An inertial sensor has to stay put on the front of a walking wearer's thigh. Design what holds it to the strap there.

The strap is woven webbing, 50 mm wide and 1 mm thick, and runs across the thigh with its middle 3 mm below the sensor's. Take the sensor's centre as zero, with y up the thigh. The sensor is 31.5 mm wide, 28 high and 13 thick, and weighs 9 g. Two 2.4 mm clearance holes for M2 screws go through its 3 mm feet, at (-13, -11) and (13, 11). Its cable plug, 6.8 mm across, leaves from the upper edge, with its middle 8 mm above the sensor's underside.

The sensor is read 400 times a second, so it must not rock against the strap. It has to come off for exchange while the holder stays on. Loads are its own weight at each footfall and a light tug on the cable. Each suit has two, which makes 20 a year.

Sewing grips webbing flat and without play, so the holder is a tray with a stitching flange. It is printed in PA12: 20 a year don't carry a mould, and the needle holes come with the print.

The flange is 1.5 mm thick and 42 mm high, so it lies wholly on the 50 mm strap. Above and below the sensor it has a row of five 1.8 mm holes at 5 mm pitch. The rows are 37.5 mm apart, which holds the tray against rocking.

The sensor sits in a pocket 3 mm deep with 0.3 mm of room all round, which guides it to its screws. These clamp it and also take side knocks: they have only 0.2 mm of play each way in its 2.4 mm holes, so the rim helps only once they have given 0.1 mm. The rim ends 1.6 mm below the cable plug, which can be fitted with the sensor in place.

Under the pocket are 4.5 mm of solid floor, with two 3 mm holes for heat-set M2 inserts. M2 x 6 screws reach 3 mm into it and stay clear of the cloth, and the sensor can be changed again and again.

The model, in OpenSCAD:

```openscad
// IMU holder.

$fn = 96;

SEWING_HOLE = 1.8;
IMU = [31.5, 28, 13];
IMU_SCREWS = [[-13, -11], [13, -11 + 22]];
INSERT_M2 = 3;
HOLDER_T = 4.5;
eps = 0.01;

module rounded_rectangle(x, y, r) {
    offset(r = r)
        square([x - 2 * r, y - 2 * r], center = true);
}

module holder() {
    difference() {
        union() {
            linear_extrude(1.5)
                difference() {
                    rounded_rectangle(IMU[0] + 4, IMU[1] + 14, 4);
                    for (x = [-10 : 5 : 10], side = [-1, 1])  // sewn on through these
                        translate([x, side * (IMU[1] + 9.5) / 2])
                            circle(d = SEWING_HOLE);
                }
            linear_extrude(HOLDER_T + 3)
                rounded_rectangle(IMU[0] + 4, IMU[1] + 4, 3.5);
        }
        translate([0, 0, HOLDER_T])
            linear_extrude(3 + eps)
                rounded_rectangle(IMU[0] + 0.6, IMU[1] + 0.6, 2);
        for (p = IMU_SCREWS)
            translate([p[0], p[1], -eps])
                cylinder(d = INSERT_M2, h = HOLDER_T + 2 * eps);
    }
}

holder();
```
